In an IC handling robot, a thin pocketed plate lies in a recess of its fixture, screwed down at the left end only, and this piece keeps the right end from lifting. The recess is 3 mm deep and the plate 3 mm thick; measured from the plate's right end, its last pockets stop 4.2 mm inward, and the recess's floor has two M3 threads 4 mm outward, 40 mm apart along that end. The vacuum cup can pull up with about 15 mm² x 0.085 MPa = 1.3 N, operators work beside it with tweezers, and 60 machines a year use one each.

Only 4.2 mm of plain metal is left between the last pockets and the plate's end, too little for the 6.7 mm head of a countersunk M3 screw. So this end is held from outside, by a lip.

The clamp is a small bar of 6061-T6, 10 x 56 mm and 7 mm high, milled and anodised. Its foot stands on the recess's floor, and a step 3 mm high forms the lip. That equals the plate's thickness, so tightening the screws presses the foot on the floor and doesn't bend the plate. Foot and lip are milled in one set-up, because the height between them is the size that matters.

The lip projects 1.2 mm. It covers 1 mm of the plate, clear of the pockets, and leaves 0.2 mm between foot and plate for fitting.

Two M3 screws pass through plain holes 40 mm apart. With a pull of 1.3 N, the 4 mm lip needs no strength calculation.

CAD program (build123d, mm):

```python
"""Nest clamp. Stands in the fixture's recess, with a lip over the nest's end.

The origin is midway between the screws, level with the plate's top; the plate's right end is at x = -4.
"""

from types import SimpleNamespace as Sizes
from build123d import *

RIGHT = (1, 0, 0)
BACK = (0, 1, 0)
UP = (0, 0, 1)
DOWN = (0, 0, -1)
CUT = Mode.SUBTRACT
CLEAR = {2.5: 2.9, 3: 3.4, 4: 4.5, 5: 5.5, 6: 6.6, 8: 9}
NEST = Sizes(x=167, y=387, ends=(-72, 64), wide=94, wall=3, columns=13, rows=6, pitch=(9.3, 14), pocket=1.6, corner=4, play=0.05)
NEST_CLAMP = Sizes(x=235, y=378, size=(10, 56), wall=4, lip=1.2, bolts=(-20, 20))


def facing(point, way, along=None):
    """A place whose z points that way, and whose x lies along."""
    return Plane(point, x_dir=along, z_dir=way).location


def about(half, middle=0):
    return middle - half, middle + half


def oblongs(spots, size, radius):
    with BuildSketch() as sketch:
        with Locations(*spots):
            RectangleRounded(*size, radius)
    return sketch.sketch


def prism(sketch, axis, span, mode=Mode.ADD):
    """Extrudes a sketch in (y, z), (x, z) or (x, y) along the remaining axis."""
    plane, way = {"x": (Plane.YZ, RIGHT), "y": (Plane.XZ, BACK), "z": (Plane.XY, UP)}[axis]
    extrude(Pos(Vector(way) * min(span)) * plane.location * sketch, amount=abs(span[1] - span[0]), dir=way, mode=mode)


def block(x, y, z, mode=Mode.ADD):
    with Locations((min(x), min(y), min(z))):
        Box(*(abs(b - a) for a, b in (x, y, z)), align=Align.MIN, mode=mode)


def bosses(spots, way, d, length, mode=Mode.ADD):
    with Locations(*[facing(spot, way) for spot in spots]):
        Cylinder(d / 2, length, align=(Align.CENTER, Align.CENTER, Align.MIN), mode=mode)


def holes(spots, way, d, depth):
    bosses(spots, way, d, depth, CUT)


c = NEST_CLAMP
with BuildPart() as clamp:
    prism(oblongs([(0, 0)], c.size, 2), "z", (-NEST.wall, c.wall))
    block(about(c.lip, -c.size[0] / 2), about(c.size[1] / 2), (-NEST.wall, 0), CUT)
    holes([(0, v, c.wall) for v in c.bolts], DOWN, CLEAR[3], c.wall + NEST.wall)

result = clamp.part
```
